Design the fixed shell of a robot joint that swings ±90°. z runs from the input face, y along the hinge, which lies at z = 36.6.

- Base below: 46.5 mm across, top at z = 4.2, with 2 mm dowels at (±18.4, −8) standing 2.2 proud. M2 screws join it at (±14.2, −16) from above, with an O-ring under the head, and (±14.2, 13.5) from below.
- The base carries the drive: a 20 mm motor at z = 14.6, y = 7 to 20.5, and on the hinge a gear 30.6 across, y = −10.2 to −4.6. A wall 28 wide, y = 4.5 to 7, stands up to z = 24.6. An encoder board, 19.2 wide up to z = 28.6 and tapering to 9 at z = 31, reaches z = 42 at y = −16 to −15.2; its screw heads stand out to y = −17.6, up to z = 28.
- Hinge supports: a 10 × 19 × 5 bearing from y = 2.8 (560 N), and a bush 10 across, 2.8 long, from y = −19.8 inward (415 N). The shaft, up to 13.2 across, goes in through the bearing's seat.
- An O-ring on a 17.24 mm hub runs at y = 8.4.
- A 2 mm light pipe is glued into each side at y = 1, z = 11.
- Arms 20 wide, rounded about the hinge, swing beyond y = 9.4 and −20.2. Their bridge passes 19 from the hinge.

Stay inside a 50 mm barrel. Dust, splashes. Ninety a year.

The swinging arms carve the outside. Two flats 35 mm apart end in a nose of 17.5 mm radius, which passes the bridge with 1.5 mm to spare. The faces beside the arms stand 0.4 mm clear. The motor's hump stops at z = 26, because at 90° the arm's lower edge is at 26.6.

Inside, the gear room is 32.2 mm wide, so 1.4 mm of wall is left at the flats. That calls for a strong alloy: 7075, milled from bar and anodised. The room opens downward, so the shell drops over the finished drive in one move and has no side cover to seal.

The bearing's 19 mm bore runs on out to the face at y = 9. The same cut then gives the O-ring its running surface, with 0.885 mm of room for a 1 mm cord. Two open channels, 4.4 mm wide, let a key reach the upper screws at z = 11.

The model, in FreeCAD:

```python
"""Housing. Red shell of the module: gear room in the tongue, motor in the hump."""

import math
import FreeCAD as App
import Part
from FreeCAD import Vector

TUBE_D = 50
SPIGOT_D = 46.5
SPIGOT_L = 3.4
EDGE, REAMER_END = 0.3, 0.7  # lead-in chamfer; room under a dowel
MODULE_L = 64
AXIS_Z = 36.6
FLAT_X, RIM_Z, RIM_FILLET = 17.5, 6.3, 7
TONGUE_Y, NOSE_FILLET = (-19.8, 9), 3
HUMP_Z, HUMP_R = 26, 9
ARM_RECESS_R = 18
BEVEL = 0.4  # the bright edge where a milled wall cuts through the barrel
CHANNELS, CHANNEL_D, CHANNEL_Z, CHANNEL_SLOT_W = [(14.2, -16), (-14.2, -16)], 4.4, 11, 4
LIGHT_AT = (1, 11)
LIGHT_D = 2
BASE_T = 4.2
BASE_DOWELS, BASE_DOWEL_OUT, BASE_PLAY, SET_DOWEL_SLIP_D = [(18.4, -8), (-18.4, -8)], 2.2, 0.1, 2.01
CAVITY_R, CAVITY_CORNER = 16.1, 5
CAVITY_CORNERS = [(CAVITY_R - CAVITY_CORNER, -2.8), (CAVITY_R - CAVITY_CORNER, -8.2), (7, -11.3)]  # centres of the gear room's corners
POCKET_CORNER = 3.2
WALL_POCKET = (CAVITY_R, -8.2, 7.6, 25)  # half width, y from, y to, ceiling
MOTOR_POCKET = (10.4, -2, 21.9, 25)
ENCODER_POCKET = (10.6, -18.3, -8.2, 29.6)
BASE_SCREWS = [(14.2, 13.5), (-14.2, 13.5)]
MAIN_BEARING, MAIN_BEARING_Y, SHAFT_HOLE_D = (10, 19, 5), 2.8, 16.6  # 6800: 560 N of leg and gear at peak torque, against a static rating of 840
PIVOT_BUSH = (8, 10, 2.8)
OUTPUT_AT = (0, AXIS_Z)
SLIP_FIT = 0.01
SCREWS = {1.6: (0.35, 1.8, 3.3), 2: (0.4, 2.2, 4.1), 2.5: (0.45, 2.7, 4.8), 3: (0.5, 3.4, 6), 4: (0.7, 4.5, 7.5)}
UP, DOWN = Vector(0, 0, 1), Vector(0, 0, -1)
BACK, FRONT = Vector(0, 1, 0), Vector(0, -1, 0)


def level(points, z):
    """Points of the module's plan at height z."""
    return [Vector(x, y, z) for x, y in points]


def across(points, y):
    """Points at y, given by the module's x and z."""
    return [Vector(x, y, z) for x, z in points]


def bores(part, points, into, d, depth):
    """Round holes that go into a face at points, in the direction into."""
    return part.cut([Part.makeCylinder(d / 2, depth, p, into) for p in points])


def lead_in(part, points, into, d):
    """The chamfer at the mouth of bores that take a bearing, pin or pilot."""
    return part.cut([Part.makeCone(d / 2 + EDGE, d / 2 - EDGE, 2 * EDGE, p, into) for p in points])


def drilled_depth(size, depth):
    return round(depth + 1.5 * SCREWS[size][0] + 0.1, 2)


def tapped(part, points, into, size, depth):
    """Blind tapped holes, drilled on past the thread."""
    part = bores(part, points, into, size, depth)
    return bores(part, points, into, size - SCREWS[size][0], drilled_depth(size, depth))


def counterbored(part, points, into, size, seat, depth):
    part = bores(part, points, into, SCREWS[size][1], depth)
    return bores(part, points, into, SCREWS[size][2], seat)


def dowel_holes(part, points, into, d, depth):
    part = bores(part, points, into, d, depth)
    return lead_in(part, points, into, d)


def round_step(d, z0, z1):
    return Part.makeCylinder(d / 2, z1 - z0, Vector(0, 0, z0))


def barrel_edges(part):
    """The edges of a piece's barrel that its milled walls leave."""
    barrel = [f for f in part.Faces if isinstance(f.Surface, Part.Cylinder) and abs(f.Surface.Radius - TUBE_D / 2) < 1e-6]
    return [e for f in barrel for e in f.Edges if e.CenterOfMass.z > RIM_Z - BEVEL]


def housing_profile(y, top, corner):
    """The housing seen along its joint axis: a rim that blends into two flats, rounded over at top."""
    out = TUBE_D / 2 + 1
    k = math.sqrt(0.5)
    shoulder = top - corner
    blend_x, blend_z = FLAT_X + RIM_FILLET, RIM_Z + RIM_FILLET
    blend_mid = (blend_x - k * RIM_FILLET, blend_z - k * RIM_FILLET)

    def line(*points):
        return Part.LineSegment(*across(points, y)).toShape()

    def arc(*points):
        return Part.Arc(*across(points, y)).toShape()

    rim = [(-blend_x, RIM_Z), (-out, RIM_Z), (-out, 0), (out, 0), (out, RIM_Z), (blend_x, RIM_Z)]
    edges = Part.makePolygon(across(rim, y)).Edges
    edges.append(arc((blend_x, RIM_Z), blend_mid, (FLAT_X, blend_z)))
    edges.append(line((FLAT_X, blend_z), (FLAT_X, shoulder)))
    if corner < FLAT_X:
        x = FLAT_X - corner
        mid_x, mid_z = x + k * corner, shoulder + k * corner
        edges.append(arc((FLAT_X, shoulder), (mid_x, mid_z), (x, top)))
        edges.append(line((x, top), (-x, top)))
        edges.append(arc((-x, top), (-mid_x, mid_z), (-FLAT_X, shoulder)))
    else:
        edges.append(arc((FLAT_X, shoulder), (0, top), (-FLAT_X, shoulder)))
    edges.append(line((-FLAT_X, shoulder), (-FLAT_X, blend_z)))
    edges.append(arc((-FLAT_X, blend_z), (-blend_mid[0], blend_mid[1]), (-blend_x, RIM_Z)))
    return Part.Face(Part.Wire(edges))


def gear_room(z):
    """The section of the gear room."""
    points = level([(-x, y) for x, y in CAVITY_CORNERS] + CAVITY_CORNERS[::-1], z)
    return Part.Face(Part.makePolygon(points + points[:1])).makeOffset2D(CAVITY_CORNER)


def pocket(half, y0, y1, ceiling):
    box = Part.makeBox(2 * half, y1 - y0, ceiling, Vector(-half, y0, 0))
    return box.makeFillet(POCKET_CORNER, [e for e in box.Edges if e.BoundBox.ZLength > 1])


tongue = housing_profile(TONGUE_Y[1], AXIS_Z + FLAT_X, FLAT_X).extrude(FRONT * TUBE_D)
hump = housing_profile(TONGUE_Y[1], HUMP_Z, HUMP_R).extrude(BACK * (TUBE_D / 2))
part = tongue.fuse(hump).removeSplitter()
part = part.common(round_step(TUBE_D, SPIGOT_L, MODULE_L)).removeSplitter()
part = part.makeChamfer(BEVEL, barrel_edges(part))

# flat for the side arm, and the rounded edge of the nose
axis = Vector(0, 0, AXIS_Z)
nose_side = across([OUTPUT_AT], TONGUE_Y[0])
part = part.cut(Part.makeCylinder(ARM_RECESS_R, TUBE_D / 2, nose_side[0], FRONT))
nose_x, nose_y = FLAT_X - NOSE_FILLET, TONGUE_Y[0] + NOSE_FILLET
nose_mid = NOSE_FILLET * math.sqrt(0.5)
nose_arc = Part.Arc(*level([(nose_x, TONGUE_Y[0]), (nose_x + nose_mid, nose_y - nose_mid), (FLAT_X, nose_y)], AXIS_Z)).toShape()
nose_rest = Part.makePolygon(level([
    (FLAT_X, nose_y),
    (FLAT_X + NOSE_FILLET, nose_y),
    (FLAT_X + NOSE_FILLET, TONGUE_Y[0] - NOSE_FILLET),
    (nose_x, TONGUE_Y[0] - NOSE_FILLET),
    (nose_x, TONGUE_Y[0]),
], AXIS_Z))
nose = Part.Face(Part.Wire([nose_arc] + nose_rest.Edges))
part = part.cut(nose.revolve(axis, FRONT, 180)).removeSplitter()

# screw channels, open toward the flats
part = counterbored(part, level(CHANNELS, MODULE_L), DOWN, 2, MODULE_L - CHANNEL_Z, MODULE_L)
part = bores(part, level(CHANNELS, MODULE_L), DOWN, CHANNEL_D, MODULE_L - CHANNEL_Z)
for x, y in CHANNELS:
    r = CHANNEL_SLOT_W / 2
    z = CHANNEL_Z + r
    end = Part.Arc(Vector(x, y - r, z), Vector(x, y, CHANNEL_Z), Vector(x, y + r, z)).toShape()
    sides = Part.makePolygon([Vector(x, y + r, z), Vector(x, y + r, MODULE_L), Vector(x, y - r, MODULE_L), Vector(x, y - r, z)])
    slot = Part.Face(Part.Wire([end] + sides.Edges))
    part = part.cut(slot.extrude(Vector(math.copysign(FLAT_X, x), 0, 0)))

# seat of the base, gear room and pockets
part = part.cut(round_step(SPIGOT_D + BASE_PLAY, SPIGOT_L, BASE_T))
room = gear_room(AXIS_Z)
half_room = room.common(Part.makeBox(TUBE_D / 2, TUBE_D, TUBE_D, Vector(0, -TUBE_D / 2, 0))).Faces[0]
part = part.cut(room.extrude(DOWN * AXIS_Z))
part = part.cut(half_room.revolve(axis, FRONT, 180)).removeSplitter()
for sizes in (WALL_POCKET, MOTOR_POCKET, ENCODER_POCKET):
    part = part.cut(pocket(*sizes)).removeSplitter()
part = tapped(part, level(BASE_SCREWS, BASE_T), UP, 2, 4.6)
part = dowel_holes(part, level(BASE_DOWELS, BASE_T), UP, SET_DOWEL_SLIP_D, BASE_DOWEL_OUT + REAMER_END)

# bearing seats
drive_side = across([OUTPUT_AT], TONGUE_Y[1])
part = bores(part, drive_side, FRONT, MAIN_BEARING[1] + SLIP_FIT, TONGUE_Y[1] - MAIN_BEARING_Y)
part = bores(part, drive_side, FRONT, SHAFT_HOLE_D, TONGUE_Y[1])
part = bores(part, nose_side, BACK, PIVOT_BUSH[1], PIVOT_BUSH[2])
part = lead_in(part, drive_side, FRONT, MAIN_BEARING[1])
part = lead_in(part, across([OUTPUT_AT], MAIN_BEARING_Y), FRONT, SHAFT_HOLE_D)
part = lead_in(part, nose_side, BACK, PIVOT_BUSH[1])

# status lights
part = part.cut(Part.makeCylinder(LIGHT_D / 2, TUBE_D, Vector(-TUBE_D / 2, *LIGHT_AT), Vector(1, 0, 0)))

result = part.removeSplitter()
Part.show(result)
```
